This skin seals the right wing panel of a model glider, an open wooden structure 630 mm long whose chord tapers from 179 to 126 mm. Its root end leans 1.8° outward toward the top, where it meets the left panel. From the root's trailing edge, measured outward and forward, it must leave free: a hinged surface behind 32.5 mm, from 311.5 mm outward; a servo opening of 36 × 35 mm in the underside at (393, 87); two screws at (15, 144.5) and (7, 33), with 7 mm access from above and 3.4 mm below; and a 10 × 4.5 mm cable exit in the underside at (18.5, 120). The structure's surface is made only of flats and round bends. It flies at up to 25 m/s in strong sun, and total mass is tight. 500 are needed yearly.

I use 0.05 mm polyester film with heat-set adhesive. The panel has about 0.17 m² of surface to cover, so the skin weighs about 12 g.

Because the wing is all flats and round bends, its surface unrolls without stretching. One sheet can therefore be cut flat and wrapped hot from the trailing edge round the nose and back. Its openings are cut afterwards, since the film shrinks as it is ironed taut and would pull them out of place. Separate upper and lower sheets would put a seam on the nose, where the airflow would work at it.

Both faces stop at 32.5 mm beside the hinged surface. The servo opening has 1 mm corner radii, since a sharp corner in taut film starts a tear. The screw holes differ above and below: 7 mm lets the head and key in, and 3.4 mm passes only the shank.

The part in build123d (millimetres):

```python
"""Right wing film."""

import math
from functools import cache
from build123d import *

FILM = 0.05  # iron-on polyester covering
PLY = 3
PANEL = 630
ROOT_CHORD, END_CHORD = 179, 126
DIHEDRAL = 1.8
TE_RUN, TE_SLOPE = 5, 0.21  # the two surfaces would meet this far behind the blunt trailing edge
SECTION = [  # modified N-10, from below round the nose: % of chord aft, % of chord up, radius
    (16, 0, 250), (8, 0.25, 60), (3.4, 0.8, 11), (-1.2, 3, 2.05), (2.2, 6.3, 11), (6, 8.4, 30),
    (11.5, 10.1, 45), (18.8, 11.1, 50), (30.5, 11.1, 200), (43, 10.5, 250), (56, 44 * TE_SLOPE, 150)]
RIB = 2
RIB_X = [1, 30, 98, 145, 200, 255, 310.5, 372, 414.5, 468, 522, 576, PANEL - RIB / 2]
AILERON_RIB = 6
LEAD_EXIT = (18.5, 120, 10, 4.5)  # in the root's underside: x, y, length, width
AILERON_CHORD = 32
HINGE_GAP = 0.5
WING_SCREWS = [(15, 144.5), (7, 33)]  # M3
WELL_BORE = 7
M3_CLEAR = 3.4
BAY_SERVO = (393, 87)  # middle of the servo opening
BAY_OPENING = (36, 35)


def tan(angle):
    return math.tan(math.radians(angle))


AILERON_BAY = RIB_X[AILERON_RIB] + RIB / 2
SPAR_REAR = AILERON_CHORD + HINGE_GAP


def chord(x):
    return ROOT_CHORD + (END_CHORD - ROOT_CHORD) * x / PANEL + TE_RUN


def station(x, percent):
    return chord(x) * (1 - percent / 100) - TE_RUN


def aft_top(y, depth=0):
    return (y + TE_RUN) * TE_SLOPE - depth * math.hypot(1, TE_SLOPE)


@cache
def wing_bends():
    """The skin is flats and round bends, so that it unrolls: each bend's axis point and way, both normals, and radius."""
    rows = [(100, 0, 0), *SECTION, (100, 0, 0)]
    root, end = ([Vector(x, station(x, aft), chord(x) * up / 100) for aft, up, _ in rows] for x in (0, PANEL))
    normals = [(b - a).cross(c - a).normalized() for a, b, c in zip(root, root[1:], end)]
    return [(a - (m + n) * (row[2] / (1 + m.dot(n))), (b - a).normalized(), m, n, row[2])
            for a, b, m, n, row in zip(root[1:], end[1:], normals, normals[1:], SECTION)]


def skin_point(k, share, x, depth, lean=0):
    """A point of bend k at station x."""
    centre, way, first, last, radius = wing_bends()[k]
    point = centre + (first * (1 - share) + last * share).normalized() * (radius - depth)
    return point + way * ((x + lean * point.Z - point.X) / (way.X - lean * way.Z))


@cache
def wing_body(depth, rear, over):
    """The panel as a solid, so deep under the skin, from the centre plane to the last rib and so much over."""
    cuts = ((0.01 - over, tan(DIHEDRAL)), (PANEL + over, 0))
    lines = [[Vector(x + lean * depth, rear, depth) for x, lean in cuts]]
    faces = []
    for k, (centre, way, first, last, radius) in enumerate(wing_bends()):
        arc = Edge.make_three_point_arc(*(centre - way * 50 + normal * (radius - depth) for normal in (first, (first + last).normalized(), last)))
        bend = Face.extrude(arc, way * (PANEL + 100))
        for (x, lean), keep in zip(cuts, (Keep.TOP, Keep.BOTTOM)):
            bend = bend.split(Plane((x, 0, 0), z_dir=(1, 0, -lean)), keep)
        faces.append(bend)
        lines += [[skin_point(k, share, x, depth, lean) for x, lean in cuts] for share in (0, 1)]
    lines.append([Vector(x + lean * aft_top(rear, depth), rear, aft_top(rear, depth)) for x, lean in cuts])
    faces += [Face(Wire.make_polygon([*a, *b[::-1]])) for a, b in (*zip(lines[::2], lines[1::2]), (lines[-1], lines[0]))]
    faces += [Face(Wire([face.edges().sort_by(Axis.X)[end] for face in faces])) for end in (0, -1)]
    return Solid(Shell(faces))


def skin(outer, inner, rear):
    """The layer between two depths, with the holes for the screws and the servo's lead."""
    with BuildPart(mode=Mode.PRIVATE) as layer:
        add(wing_body(outer, rear, 0))
        add(wing_body(inner, rear - 1, 1), mode=Mode.SUBTRACT)
        with BuildSketch(Plane.XY.offset(PLY)):
            with Locations(*WING_SCREWS):
                Circle(WELL_BORE / 2)
        extrude(amount=30, mode=Mode.SUBTRACT)
        with BuildSketch(Plane.XY.offset(PLY)):
            with Locations(*WING_SCREWS):
                Circle(M3_CLEAR / 2)
            with Locations(LEAD_EXIT[:2]):
                SlotOverall(*LEAD_EXIT[2:], rotation=90)
        extrude(amount=-30, mode=Mode.SUBTRACT)
    return layer.part


@cache
def make_right_wing_film():
    """One sheet, from the trailing edge round the nose and back."""
    with BuildPart() as film:
        add(skin(0, FILM, 0))
        with BuildSketch(Plane.XY.offset(-1)):
            with Locations((AILERON_BAY, SPAR_REAR)):
                Rectangle(PANEL, 50, align=(Align.MIN, Align.MAX))
        extrude(amount=30, mode=Mode.SUBTRACT)
        with BuildSketch():
            with Locations(BAY_SERVO):
                RectangleRounded(*BAY_OPENING, 1)
        extrude(amount=1, both=True, mode=Mode.SUBTRACT)
    return film.part


result = make_right_wing_film()
```
